A prosthetic hand must stand on its wrist shaft, turn with it, and slip at 3.4 N m. From the shaft's axis: a slit bronze lining, 8.6 mm outside and 12.2 mm long, surrounds the shaft. The hand plate's foot lies 17.6 mm above, with two M3 screws 6.8 mm behind the axis and 8 mm apart, and two 2 mm dowels. Two 2 mm stop pins, 2.9 mm before and behind the axis, reach down to 1.6 mm above it, and a 1.8 mm cable rises between them. A ring magnet, 11 × 7.2 × 2 mm, sits round the shaft at one end. The housing's fork is 14.8 mm wide, its floor 5.8 mm below the axis; from 4.2 mm behind the axis the floor slopes down at 28°, as the hand must bend 86° back and 67° toward the palm. A side load puts 25.7 N m on the piece. Sweat may reach it. 300 a year.

To slip at a set torque it must squeeze, so I split it above the bore with a 0.4 mm slit and close it with two M2 screws. Pockets of 5.1 mm take disc springs under their heads, which keep the force steady as the lining wears. The plate stands on the back jaw only; the front jaw is 0.2 mm lower, so it can close.

The side load then runs through one wall of the ring. The floor allows an outside radius of 5.6 mm, which leaves 1.3 mm of wall: 6 × 25,700 / (1.3 × 12.2²) = 800 MPa. That asks for hardened steel, and sweat for a stainless one: 420 at 50 HRC, milled first, with the bore ground afterwards. Small holes can't be ground, so those for dowels and stop pins are 2.05 mm, for bonding. The magnet gets a shallow seat in the end face.

The model, in CadQuery:

```python
"""Bracket. The slip clamp: two screws on disc springs close its slit round the lined output shaft, set to slip at 3.4 N m. The springs give 0.4 mm, so that a micron of wear, or 25 K, costs under 3 %.
The hand stands on the back jaw alone, so that the other is free to close; one wall of the ring thus carries a side load on the hand, and the bracket is hardened to 50 HRC.
The encoder's magnet lies in its side, and slips with the hand.
The shaft's axis runs along y at x = 0, z = 66; +x is the front, toward the palm, and +z leads up to the hand plate."""

import cadquery as cq

PITCH = {1.6: 0.35, 2: 0.4, 2.5: 0.45, 3: 0.5}
PIVOT = (0, 66)
HUB_R = 5.6
MAGNET = (7.2, 11, 2)
BRACKET_Y = (-8.2, 5.8)
BRACKET_MID = sum(BRACKET_Y) / 2
SLIT, CLAMP_Z, CLAMP_SEAT, FLANK_CHAMFER, JAW_GAP = 0.4, 74.6, -2.8, 0.5, 0.2
PLATE_FOOT = 83.6
BACK_FLANK = [(-12, PLATE_FOOT), (-11.6, 79.8, 3), (-4.6, 68.2)]
PALM_FLANK = [(12.2, PLATE_FOOT), (9.5, 79.6, 4), (8.8, 76.2, 2), (3.4, 69.5)]
CLAMP_SCREWS = [BRACKET_MID - 4, BRACKET_MID + 4]
PLATE_SCREWS = [(-6.8, y) for y in CLAMP_SCREWS]
PLATE_DOWELS = [(-2.4, -6.2), (-9.4, BRACKET_MID)]
MAGNET_Y = BRACKET_Y[0] - 0.2
DISC_STACK = (2.2, 5, 2.1)
LINING_D = 8.6
SLIP_STOPS = [(x, BRACKET_MID) for x in (-2.9, 2.9)]
CABLE_EXIT = (0, -0.2)
EXIT_D = 2.6
BRACKET_PIN_HOLE = 2.05  # dowels and slip stops are bonded in the hardened bracket


def rounded(points):
    """A sketch through the corner points; a third number is that corner's own radius."""
    corners = [p[:2] for p in points]
    shape = cq.Sketch().polygon([*corners, corners[0]])
    for x, z, *own in points:
        if own:
            shape = shape.vertices(cq.selectors.NearestToPointSelector((x, z, 0))).fillet(own[0]).reset()
    return shape


def bracket_side():
    side = rounded([*BACK_FLANK, PIVOT, *PALM_FLANK[::-1]])
    side = side.push([PIVOT]).circle(HUB_R).reset().clean()
    for flank in (BACK_FLANK, PALM_FLANK):
        side = side.vertices(cq.selectors.NearestToPointSelector((*flank[-1], 0))).fillet(3.2).reset()
    return side


width = BRACKET_Y[1] - BRACKET_Y[0]
depth = PLATE_FOOT - PIVOT[1]

bracket = (
    cq.Workplane("XZ", origin=(0, BRACKET_Y[1], 0))
    .placeSketch(bracket_side())
    .extrude(width)
    .faces("|Y")
    .edges("not >Z")
    .chamfer(FLANK_CHAMFER)
)

shaft = cq.Workplane("XZ", origin=(PIVOT[0], BRACKET_Y[0], PIVOT[1]))
bracket = bracket.cut(shaft.circle(LINING_D / 2).extrude(-width))
bracket = bracket.cut(shaft.circle((MAGNET[1] + 0.2) / 2).extrude(-(MAGNET_Y + MAGNET[2] - BRACKET_Y[0])))

bracket = bracket.cut(
    cq.Workplane("XY", origin=(-SLIT / 2, BRACKET_MID, PLATE_FOOT - JAW_GAP))
    .box(20, 20, 1, centered=(False, True, False))
)

top = cq.Workplane("XY", origin=(0, 0, PLATE_FOOT))
bracket = (
    bracket
    .cut(top.pushPoints([CABLE_EXIT]).circle(EXIT_D / 2).extrude(-depth))
    .cut(top.pushPoints(SLIP_STOPS).circle(BRACKET_PIN_HOLE / 2).extrude(-depth))
    .cut(top.pushPoints(PLATE_SCREWS).circle(3 / 2).extrude(-5.5))
    .cut(top.pushPoints(PLATE_SCREWS).circle((3 - PITCH[3]) / 2).extrude(-(PLATE_FOOT - CLAMP_Z)))  # the core holes open into the springs' pockets
    .cut(top.pushPoints(PLATE_DOWELS).circle(BRACKET_PIN_HOLE / 2).extrude(-3.7))
)

clamp = [(y, CLAMP_Z) for y in CLAMP_SCREWS]
bracket = (
    bracket
    .cut(cq.Workplane("YZ").pushPoints(clamp).circle(2 / 2).extrude(15))
    .cut(cq.Workplane("YZ").pushPoints(clamp).circle(2.2 / 2).extrude(-15))
    .cut(cq.Workplane("YZ", origin=(CLAMP_SEAT, 0, 0)).pushPoints(clamp).circle((DISC_STACK[1] + 0.1) / 2).extrude(-10))
)

bracket = bracket.cut(
    cq.Workplane("XY", origin=(0, BRACKET_MID, PIVOT[1]))
    .box(SLIT, 20, 30, centered=(True, True, False))
)

result = bracket
```
